- One of two wires that carry a 24 mg supercapacitor beside a small robot and bring its current, 2 mA, to the circuit board.
- Datum: the solder pad on the board's top face. x runs to the rear, y toward the robot's middle, z up.
- The board's edge is at y = −0.75.
- The supercapacitor's top face is 0.61 mm below the board's. Its near edge is at y = −1.75, and its solder spot is centred at x = −1.45, y = −3.15.
- The supercapacitor's front edge hangs 0.12 mm above the floor. The robot leans forward by 2°, so below this wire's solder spot the gap is 0.20 mm. Charging probes press it down to the floor, and it must spring back clear each time.
- Soldered at both ends.
- Indoor use; 10 wires a year.

Springing back decides the material. Between the board's edge and the solder about 2.8 mm of wire is free. The supercapacitor is pressed flat on the floor, so the wire's end goes down 0.20 mm and can't tilt as a free end would. Taken as straight and held at both ends, a 0.1 mm wire sees a strain of 6 × 0.20 × 0.05 / 2.8² = 0.77%, or about 840 MPa if it stayed elastic. Soft copper would stay bent. Hard phosphor bronze that yields at 550 MPa takes a small set at the first press, but still springs back by at least 0.20 × 550 / 840 = 0.13 mm, which lifts this end clear. It is tinned for soldering.

The wire starts flat on the pad and stays level until just past the board's edge, so it doesn't press on that edge. It then slants down in two legs, the first forward and outward, the second outward. It passes above the supercapacitor's near edge, and lies flat on its top for the last 0.6 mm, where the solder holds it.

Three bends of 0.3 mm radius, three times the wire's thickness, are easy to form by hand over a pin. At 2 mA the wire's resistance doesn't matter.

The part in CadQuery (millimetres):

```python
"""Minus wire. The origin is on the wire's axis, 0.05 mm above the pad's face."""

import math
import cadquery as cq

BASE_TOP = -2.15
BOARD_T = 0.06
BOARD_TOP = BASE_TOP + BOARD_T
MINUS_PAD = (-4.05, -1.75)
CAP_X = -6.4
CAP_TOP = -2.7
CAP_PAD_PITCH = 1.8
SOLDER_Y = -4.9
WIRE_D, WIRE_BEND_R = 0.1, 0.3  # spring wire: the probes press the supercapacitor on the floor, and it lifts clear again
WIRE_LANDING_Y = -4.2
ON_BOARD, ON_CAP = BOARD_TOP + WIRE_D / 2, CAP_TOP + WIRE_D / 2
MINUS_X = CAP_X + CAP_PAD_PITCH / 2
MINUS_WIRE = [(*MINUS_PAD, ON_BOARD), (-4.25, -2.65, ON_BOARD), (-5.55, -3.4, -2.3), (MINUS_X, WIRE_LANDING_Y, ON_CAP), (MINUS_X, SOLDER_Y, ON_CAP)]
route = MINUS_WIRE

points = [cq.Vector(p) - cq.Vector(route[0]) for p in route]
edges = []
last = points[0]
for a, b, c in zip(points, points[1:], points[2:]):
    into, out = (b - a).normalized(), (c - b).normalized()
    setback = WIRE_BEND_R * math.tan(into.getAngle(out) / 2)
    start, end = b - into * setback, b + out * setback
    edges.append(cq.Edge.makeLine(last, start))
    edges.append(cq.Edge.makeTangentArc(start, into, end))
    last = end
edges.append(cq.Edge.makeLine(last, points[-1]))
path = cq.Wire.assembleEdges(edges)

result = (
    cq.Workplane(cq.Plane(origin=points[0], normal=points[1]))
    .circle(WIRE_D / 2)
    .sweep(path)
)
```
